- Closes the left end of a sheet-metal housing with mains parts inside, lets a fan draw air in, and gives access to two sockets.
- Datum: y from the front panel's inner face to the rear, z up from the housing's underside, x inward from this wall's outer face.
- Floor's top at z 1.5, lid's underside at z 162, rear wall's inner face at y 144.
- The housing's front lips fill z 0 to 20 and 143.5 to 163.5, in the plane where this part meets the front panel.
- M3 screws at x 9.5: one through the front panel at z 81.75, two through the rear at z 17 and 147. They must also bond this wall to the housing's earth: a toothed washer under each head bites through the paint of the panel outside.
- Fan: 40 mm square, centred at y 86.5, z 67, held by two diagonal M3 screws of a 32 mm square.
- A circuit board's face stands at y 136. Beside it a USB plug needs 13.5 × 15 mm at z 104, and a door-switch plug 9.5 × 14 mm at z 76.
- Fingers must not reach the fan. 150 a year.

This is a flat wall that needs threads along two edges, so I cut it from 1.5 mm aluminium sheet and fold an 18 mm flange at front and rear. At 150 a year, laser and brake need no tool of their own.

The sheet is too thin for a good M3 thread, so the flanges take clinch nuts in 4.2 mm holes. The rear flange runs nearly the full height. The front one spans only z 21 to 142.5, which leaves 1 mm to each of the housing's lips.

The fan draws through nineteen 5 mm holes in two rings around a centre hole. They are too small for a finger. Their open area is 19 × 19.63 = 373 mm², well below the fan's own opening, so the airflow needs a test.

Both socket windows end at the board's face and have 1 mm corner radii. Black powder coat finishes the part. The coat insulates, so the nut holes and the nuts' seats are masked, and the nuts are pressed into bare metal afterwards: the earth bond runs through them.

The model, in CadQuery:

```python
"""Housing left end, in the machine's coordinates: the brief's datum lies at x -378, y 588.5, z 158, and the axes point the same way."""

import math
import cadquery as cq

SHEET_T = 1.5
SIDES = (-1, 1)
CLEAR = {2: 2.4, 3: 3.4, 4: 4.5, 5: 5.5, 6: 6.6, 8: 9}
CLINCH_HOLE = {3: 4.2, 4: 5.4}
BEAM_BOTTOM = 343
LEDGE_Z = BEAM_BOTTOM - SHEET_T
BOX_LEFT, BOX_FRONT, BOX_REAR, BOX_BOTTOM, BOX_LIP, BOX_FLANGE = -378, 587, 734, 158, 20, 18
HANGER = 20
BOX_TOP = LEDGE_Z - HANGER
BOX_MID = (BOX_BOTTOM + BOX_TOP) / 2
BOX_END_SCREW = 9.5
BOX_REAR_SCREW_Z = (175, 305)
FAN_AT = (675, 225)
FAN_HOLES = 32
FAN_SCREWS = [(s * FAN_HOLES / 2, s * FAN_HOLES / 2) for s in SIDES]
USB_Z = 262
DOOR_Z = 234

x, t = BOX_LEFT, SHEET_T
front, rear = BOX_FRONT + t, BOX_REAR - t


def oblong(y0, y1, z0, z1):
    """A block as thick as the wall, in the wall's place."""
    return (
        cq.Workplane("YZ", origin=(x, 0, 0))
        .moveTo((y0 + y1) / 2, (z0 + z1) / 2)
        .rect(y1 - y0, z1 - z0)
        .extrude(t)
    )


def flange(y, way, bottom, top):
    """A folded flange with its outer face at y; the metal lies towards way, and the bend has an inner radius of t."""
    middle = (bottom + top) / 2
    return (
        cq.Workplane("XY", origin=(0, 0, bottom))
        .polyline([
            (x + BOX_FLANGE, y),
            (x, y),
            (x, y + way * 9),
            (x + t, y + way * 9),
            (x + t, y + way * t),
            (x + BOX_FLANGE, y + way * t),
        ])
        .close()
        .extrude(top - bottom)
        .edges(cq.selectors.NearestToPointSelector((x, y, middle)))
        .fillet(2 * t)
        .edges(cq.selectors.NearestToPointSelector((x + t, y + way * t, middle)))
        .fillet(t)
    )


wall = (
    oblong(front + 2 * t + 1.5, rear - 2 * t - 1.5, BOX_BOTTOM + t + 0.3, BOX_TOP - t - 0.3)
    .union(flange(rear, -1, BOX_BOTTOM + 6, BOX_TOP - 6))
    .union(flange(front, 1, BOX_BOTTOM + BOX_LIP + 1, BOX_TOP - BOX_LIP - 1))
)

rear_holes = (
    cq.Workplane("XZ", origin=(0, rear, 0))
    .pushPoints([(x + BOX_END_SCREW, z) for z in BOX_REAR_SCREW_Z])
    .circle(CLINCH_HOLE[3] / 2)
    .extrude(t)
)
front_hole = (
    cq.Workplane("XZ", origin=(0, front + t, 0))
    .moveTo(x + BOX_END_SCREW, BOX_MID)
    .circle(CLINCH_HOLE[3] / 2)
    .extrude(t)
)

y, z = FAN_AT
grille = [(y + r * math.cos(k * 2 * math.pi / n), z + r * math.sin(k * 2 * math.pi / n)) for r, n in ((0, 1), (7.5, 6), (15, 12)) for k in range(n)]

fan_grille = cq.Workplane("YZ", origin=(x, 0, 0)).pushPoints(grille).circle(5 / 2).extrude(t)
fan_screws = (
    cq.Workplane("YZ", origin=(x, 0, 0))
    .pushPoints([(y + a, z + b) for a, b in FAN_SCREWS])
    .circle(CLEAR[3] / 2)
    .extrude(t)
)
usb_window = oblong(711, 724.5, USB_Z - 7.5, USB_Z + 7.5).edges("|X").fillet(1)
door_window = oblong(715, 724.5, DOOR_Z - 7, DOOR_Z + 7).edges("|X").fillet(1)

result = (
    wall.cut(rear_holes)
    .cut(front_hole)
    .cut(fan_grille)
    .cut(fan_screws)
    .cut(usb_window)
    .cut(door_window)
)
```
